The spindle stands out level from a strap dispenser's post and carries, one after another, a swinging arm, a brake and the reel. Distances count outward from the post's face. A sleeve of 28.6 mm bore runs through the post from -79.2 to 3. The arm's bronze bush has a 35 mm bore and is 32.5 long; the brake clamps on 30 mm and needs the length from 41 to 73; the reel's hub, from 78 to 240, turns on two 6205 bearings with a spacer between their inner rings. The full reel weighs 31 kg, centred at 155. If the strap jams, the arm's pulleys pull up with 950 N at 210. Glass dust is about, and twenty spindles are needed a year.

All four neighbours want a round seat on one axis, so this is a turned piece in C45, blackened. Tail and ends are made first, then all the outer seats in one chucking on a centre, so they run true to each other.

The diameters fall outward, and each part slides on past the seats of those that follow: 34.85 for the bush, 30 for the brake, 25 for the bearings. The bush's seat is 33 mm long, which leaves the arm 0.5 mm of end play.

A 44.45 mm collar, left at the bar's own size, bears on the sleeve's end. The 28.2 mm tail stops 3.2 mm short of the sleeve's other end, so a cap and an M12 screw there pull the collar tight. In the same way the front ends at 239, 1 mm inside the hub, so an M10 screw and cap clamp the bearings' inner rings.

The jam is the worst load: 950 N x 207 mm = 197 N m where the tail enters the sleeve, or 89 MPa.

CAD program (CadQuery, mm):

```python
"""Reel spindle."""

import math
import cadquery as cq

PITCH = {4: 0.7, 5: 0.8, 6: 1, 8: 1.25, 10: 1.5, 12: 1.75, 14: 2, 16: 2, 20: 2.5}
SPINDLE_TAIL = (28.2, 76)
SLEEVE_PROUD = 3
SPINDLE_STEPS = [(44.45, 8), (34.85, 41), (30, 78), (25, 239)]  # diameter, end


def tap_drill(m, depth):
    """Diameter and full depth of the hole that is drilled for a blind thread."""
    pitch = PITCH[m]
    return round(m - pitch + 0.01, 1), depth + 3 * pitch


def drill_point(d):
    return d / 2 / math.tan(math.radians(59))


def turned(points):
    """A piece turned about Z from its outline (radius, z)."""
    return cq.Workplane("XZ").polyline(points).close().revolve(360, (0, 0, 0), (0, 1, 0))


def tapped(m, depth):
    """A blind thread over its tap drill's hole and point, from the origin up along Z."""
    core, deep = tap_drill(m, depth)
    return turned([
        (0, 0),
        (m / 2, 0),
        (m / 2, depth),
        (core / 2, depth),
        (core / 2, deep),
        (0, deep + drill_point(core)),
    ])


tail, long = SPINDLE_TAIL[0] / 2, SPINDLE_TAIL[1]
points, start = [(0, -long), (tail - 1, -long), (tail, 1 - long), (tail, SLEEVE_PROUD)], SLEEVE_PROUD
for d, end in SPINDLE_STEPS:
    points += [(d / 2, start), (d / 2, end - 0.5), (d / 2 - 0.5, end)]
    start = end

spindle = (
    turned(points + [(0, start)])
    .cut(tapped(12, 24).translate((0, 0, -long)))
    .cut(tapped(10, 20).rotate((0, 0, 0), (1, 0, 0), 180).translate((0, 0, start)))
)

result = spindle
```
